Behind a hand router's screen we need a carrier for camera and electronics that also keeps dust out of their room. Datum: centre line and the housing's top face.

Two side plates, 8 mm thick at x ±51, support it. Their front edges rise upright to height 168, then lean back 52° from upright. They take M3 screws at heights 23, 86 and 149, and 15 and 69 up the slope from that corner.

On the rear:
- driver board: holes at x ±41, heights 25 and 117
- computer: x 39 and −19, 7.6 and 56.6 up the slope
- camera: x ±10.5, 63.1 and 75.6 up the slope

The hood is 129 wide inside and has M3 inserts in front at x ±59, heights 71 and 146. A shelf across its inside, from height 163.3 to 165.8, parts the dusty space below from the electronics' room; it ends 2.8 ahead of the side plates' upright edges. Cable grommets need 17 × 9 slots at (±34,11) and (−31.5,131). The load is under 0.5 kg, but the camera mustn't shake. Ten a year.

One sheet with a single fold follows both edges of the side plates, so the outline, the slots and the screw holes can be laser cut in the flat. I use 5052-H32, 2.5 mm thick, because it takes the 52° fold at a 3 mm inside radius without cracking, which 6061-T6 may not.

The side plates give the stiffness. Ten M3 screws tie the sheet to them along both legs, so the camera doesn't hang on the fold alone.

The upright part is 128.4 mm wide, 0.3 mm short of the hood's walls on each side, and is the dust wall up to the hood's shelf. Left open, the 0.3 mm gaps at its sides, its foot and the shelf would stop chips but not fine dust, so I close them: soft foam tape, 1 mm thick, on the shelf's rear edge before the hood goes on, then a bead of neutral-cure silicone, which doesn't corrode the boards, along the sides and foot from behind. Whoever takes the hood off must cut the side beads and lay new ones. The full width runs up to height 166, 0.2 mm above the shelf, so the tape bears on the sheet over its whole 2.5 mm; with shoulders at 164 it would meet only 0.7 mm of them. The fold starts 0.9 mm above the shoulders. The sloping part is 110 mm wide.

Twelve 4.2 mm holes take clinched standoffs for the three boards, so nobody has to hold a nut behind the sheet. They are drilled after folding. The hood's holes are 3.8 mm, to suit inserts in a printed part. Three slots hold the grommets, which seal round the leads. The one at (34,11) carries a single lead, which would leave its spare bore as an open 2 mm hole in the dust wall, so I have that bore filled with the same silicone. In the one at (−34,11) two 1 mm wires share the 2 mm bore and fill only half of it; a dab of silicone closes the rest.

The model, in build123d:

```python
"""Camera mast.

The origin lies on the work under the cutter, so the housing's top face is at z = 19.
Distances up the slope start at the hood's knee, 14.9 mm before the corner of the side plates."""

import math
from build123d import *

CLEAR = {2: 2.2, 2.5: 2.9, 3: 3.4, 4: 4.5, 5: 5.5}
STANDOFF_D = 4.2
GAP = 0.3  # a side, between printed pieces and their neighbours
WIDE_CLEAR = 3.8  # for M3 screws that go into the inserts of a printed piece
WALL = 2.5
DECK_T = 2
DECK_Z = 21
RIM_TOP = DECK_Z - DECK_T
CHEEK_X = 51
HOOD_W = 134
HOOD_Y = 112
HOOD_KNEE = 192
HOOD_SLOPE = 38
HOOD_SCREWS = [(s * 59, z) for z in (90, 165) for s in (1, -1)]
MAST_Y, MAST_T, MAST_R, MAST_W, MAST_SHOULDER = 132, 2.5, 3, HOOD_W - 2 * (WALL + GAP), 185  # the shoulders stand just above the hood's shelf, whose foam tape seals on the sheet
MAST_HEAD_W, MAST_HEAD_T, MAST_HEAD_END = 110, 15, 97
UNDER_MAST = MAST_HEAD_T + MAST_T
CHEEK_SCREW_Z = (42, 105, 168)
CHEEK_SCREW_S = (30, 84)
LEAD_X = 34
LEAD_Z = 30
LOOP_X = -31.5
LOOP_Z = 150
LEAD_SLOT = (17, 9)
LEAD_SLOTS = [(LEAD_X, LEAD_Z, 0), (-LEAD_X, LEAD_Z, 180), (LOOP_X, LOOP_Z, 0)]
CAMERA_S = 88
CAMERA_HOLES = [(s * 10.5, y) for y in (-10, 2.5) for s in (1, -1)]
CAMERA_SCREWS = [(x, CAMERA_S + s) for x, s in CAMERA_HOLES]
COMPUTER = (85, 56, 1.4)
COMPUTER_S = 47
COMPUTER_PATTERN = (58, 49)
COMPUTER_HOLES = [(3.5 - COMPUTER[0] / 2 + i * COMPUTER_PATTERN[0], j * COMPUTER_PATTERN[1] / 2) for i in (0, 1) for j in (1, -1)]
COMPUTER_SCREWS = [(-x, COMPUTER_S + s) for x, s in COMPUTER_HOLES]
DRIVER_BOARD, DRIVER_Z = (90, 100), 90
DRIVER_HOLES = [(i * (DRIVER_BOARD[0] / 2 - 4), j * (DRIVER_BOARD[1] / 2 - 4)) for i in (1, -1) for j in (1, -1)]
DRIVER_SCREWS = [(-x, DRIVER_Z + y) for x, y in DRIVER_HOLES]
UP, DOWN, BACK, FRONT = (0, 0, 1), (0, 0, -1), (0, 1, 0), (0, -1, 0)
UNDER = (Align.CENTER, Align.CENTER, Align.MAX)
SIN, COS = math.sin(math.radians(HOOD_SLOPE)), math.cos(math.radians(HOOD_SLOPE))
HEAD = Plane((0, HOOD_Y, HOOD_KNEE), x_dir=(1, 0, 0), z_dir=(0, -SIN, COS))  # the sloping face of the hood


def aim(point, way):
    return Plane(point, z_dir=way).location


def at_y(y, spots, way=BACK):
    return [aim((x, y, z), way) for x, z in spots]


def in_head(depth, spots, outward=True):
    """Places (x, distance up the slope) at a depth under the hood's sloping face."""
    return [HEAD.location * aim((x, s, -depth), UP if outward else DOWN) for x, s in spots]


def head_yz(s, depth):
    return HOOD_Y + s * COS + depth * SIN, HOOD_KNEE + s * SIN - depth * COS


def head_s(y, depth):
    """How far up the slope the level at that depth meets the upright plane at y."""
    return (y - HOOD_Y - depth * SIN) / COS


def drill(places, d, depth):
    with Locations(*places):
        Cylinder(d / 2, depth, align=UNDER, mode=Mode.SUBTRACT)


def outline(corners, plane=Plane.XY):
    """A polygon from corners (u, v) or (u, v, radius)."""
    with BuildSketch(plane) as sketch:
        points = [c[:2] for c in corners]
        area = sum(a[0] * b[1] - a[1] * b[0] for a, b in zip(points, points[1:] + points[:1]))
        Polygon(*(points if area > 0 else points[::-1]), align=None)
        for u, v, r in (c for c in corners if len(c) == 3 and c[2] > 0):
            fillet(sketch.vertices().sort_by_distance((u, v, 0))[0], r)
    return sketch.sketch


def upright(y):
    """The plane at y with x and z as its axes; it faces the user."""
    return Plane.XZ.offset(-y)


def block(x, y, z, mode=Mode.ADD):
    """A box between the given pairs of coordinates."""
    with Locations((min(x), min(y), min(z))):
        Box(abs(x[1] - x[0]), abs(y[1] - y[0]), abs(z[1] - z[0]), align=Align.MIN, mode=mode)


def wide(width):
    return -width / 2, width / 2


def cheek_screws(xs, out=0):
    """The places of the screws that hold the mast on its cheeks, so far out from the cheeks' edges."""
    return (at_y(MAST_Y + MAST_T - out, [(x, z) for x in xs for z in CHEEK_SCREW_Z], FRONT)
            + in_head(UNDER_MAST - out, [(x, s) for x in xs for s in CHEEK_SCREW_S]))


back, foot = MAST_Y + MAST_T, RIM_TOP + GAP
with BuildPart() as mast:
    side = [(MAST_Y, foot), (*head_yz(head_s(MAST_Y, MAST_HEAD_T), MAST_HEAD_T), MAST_R + MAST_T), head_yz(MAST_HEAD_END, MAST_HEAD_T),
            head_yz(MAST_HEAD_END, UNDER_MAST), (*head_yz(head_s(back, UNDER_MAST), UNDER_MAST), MAST_R), (back, foot)]
    extrude(outline(side, Plane.YZ), MAST_HEAD_W / 2, both=True)
    block(wide(MAST_W), (MAST_Y, back), (foot, MAST_SHOULDER))  # the dust wall; silicone closes the gaps at its sides and foot
    drill(cheek_screws((CHEEK_X, -CHEEK_X), MAST_T), CLEAR[3], MAST_T)
    for d, spots in ((WIDE_CLEAR, HOOD_SCREWS), (STANDOFF_D, DRIVER_SCREWS)):
        drill(at_y(back, spots), d, MAST_T)
    drill(in_head(MAST_HEAD_T, COMPUTER_SCREWS + CAMERA_SCREWS), STANDOFF_D, MAST_T)
    with BuildSketch(upright(back)):
        with Locations(*[(x, z) for x, z, _ in LEAD_SLOTS]):
            SlotOverall(*LEAD_SLOT)
    extrude(amount=MAST_T, mode=Mode.SUBTRACT)

result = mast.part
```
